- Two of these stand in a motor-driven disc and turn the latch inside a wafer pod's door. 600 are needed a year.
- Datum: port plane, on which the pod rests; Z up; mm.
- Pod: its latch has 3.4 holes on a 26.72 circle. The pin must be 3.175 ±0.025 in diameter and 9.14 high. The pod is lowered onto it by hand and may arrive slightly off centre.
- Disc: top at Z −0.5, underside at Z −7. Its hole is 3.15, with a recess 5 across and 1 deep from below.
- Room: a fixed face lies only 0.5 below the disc.
- Load: the latch takes up to 1.7 N m, shared by both pins: 1.7 / 0.02672 = 64 N sideways on each.
- The pin rubs in the pod's hole at every cycle, and a lifted pod may drag it upward.
- ISO class 3, wiped with isopropanol.

The pin rubs at every cycle and must keep its diameter within 0.025 mm. I turn it from 420 stainless steel, harden it and grind it to 3.175 mm.

- **Strength:** at worst the 64 N act where the ball tip begins, 8 mm above the disc. The bending stress is 64 x 8 / 3.14 = 163 MPa, which hardened 420 bears easily.
- **Tip:** a half ball leads the pod's 3.4 mm hole onto the pin.
- **Hold:** the shank is 0.025 mm larger than the disc's hole and is pressed in from below over 4.6 mm. The ±0.025 mm that the pod allows could shrink this press to nothing, so the shank is ground to 3.175 ±0.005 mm. A head 4.5 mm across and 1 mm high stops it from being drawn out upward. The head fills the recess's depth and ends flush, so it can't scrape the fixed face below.
- **Neck:** a groove 2.9 mm across and 0.9 mm wide above the head lets the grinding wheel run out. It lies deep in the disc, below the press fit, where the bending load doesn't reach it.

The model, in FreeCAD:

```python
"""Latch pin. SEMI E19.4 latch pin; z = 0 is the port plane."""

import FreeCAD as App
import Part
from FreeCAD import Vector

DECK_TOP = 84
PORT_Z = DECK_TOP + 4
LATCH_PIN_D = 3.175
LATCH_PIN_H = 9.14
DISC_TOP = PORT_Z - 0.5
DISC_T = 6.5
LATCH_PIN_HEAD_D = 4.5
LATCH_PIN_HEAD_H = 1
LATCH_PIN_NECK_D, LATCH_PIN_NECK_W = 2.9, 0.9
LATCH_PIN_FOOT = DISC_TOP - DISC_T - PORT_Z


def rod(d, z0, z1):
    return Part.makeCylinder(d / 2, z1 - z0, Vector(0, 0, z0))


shoulder = LATCH_PIN_FOOT + LATCH_PIN_HEAD_H
dome_z = LATCH_PIN_H - LATCH_PIN_D / 2
head = rod(LATCH_PIN_HEAD_D, LATCH_PIN_FOOT, shoulder)
neck = rod(LATCH_PIN_NECK_D, shoulder, 0)  # the grinding wheel runs out here
shank = rod(LATCH_PIN_D, shoulder + LATCH_PIN_NECK_W, dome_z)
dome = Part.makeSphere(LATCH_PIN_D / 2, Vector(0, 0, dome_z), Vector(0, 0, 1), 0, 90, 360)
pin = head.multiFuse([neck, shank, dome]).removeSplitter()

result = pin
Part.show(result)
```
